Where a crane's walkway ends, its middle rails must turn the corner and close the end. Two posts of 40 mm square tube hold each rail, through cross holes of 27.5 mm in both walls. With the first post's face away from the corner as the datum, the rail runs 416 mm along the walkway to the corner line, then 765 mm at a right angle to the second post's face away from the corner. Someone may lean or step on it with 500 N anywhere. Hands slide along it, and the air is damp and corrosive. Each crane has six, so 120 are needed a year.

The holes settle the outside diameter: tube of 26.9 mm slides through 27.5 mm with 0.6 mm to spare. I take a 2.6 mm wall in S235, which welds easily to the posts.

A mitred corner would need a cut and a weld that hands then rub over. One 90° bend of 70 mm centre-line radius avoids both, and at 2.6 diameters the tube bends without collapsing. Both ends finish flush with the posts' outer faces, so each rail is welded at the wall and can take an end plug.

A step on the corner falls outside the line between the posts, so only the posts' grip on its ends, by both walls and the weld, keeps the rail from tipping, and it can't be taken as a straight beam on two supports. The shorter leg reaches 416 - 40 = 376 mm from its post to the corner line. If it carries all 500 N as a cantilever, that gives 188 Nm, and 188,000 / 1,102 mm³ = 171 MPa, about 73% of the yield strength of 235 MPa. The longer leg takes a share, so the true stress is lower.

The part in build123d (millimetres):

```python
"""End knee rail."""

from build123d import *

WALK_L = 15500
WALK_EDGE_Y = 2710
FASCIA_T = 6
POST = (40, 40, 3)
END_POST_X = 7380
RETURN_X, RETURN_POST_Y, RETURN_R = WALK_L / 2 + FASCIA_T + POST[0] / 2, 1985, 70  # the rails turn across the ends to a post beside the girder
KNEE_RAIL = (26.9, 2.6)


def tube_section(d, wall):
    with BuildSketch() as section:
        Circle(d / 2)
        Circle(d / 2 - wall, mode=Mode.SUBTRACT)
    return section.sketch


def return_legs():
    """From the far face of the end post to the corner, and on to the far face of the post beside the girder."""
    return RETURN_X - END_POST_X + POST[0] / 2, WALK_EDGE_Y + POST[1] - RETURN_POST_Y


size = KNEE_RAIL

along, over = return_legs()
with BuildPart() as rail:
    with BuildLine() as path:
        FilletPolyline((0, 0), (along, 0), (along, over), radius=RETURN_R)
    sweep(Plane.YZ * tube_section(*size), path.wire())

result = rail.part
```
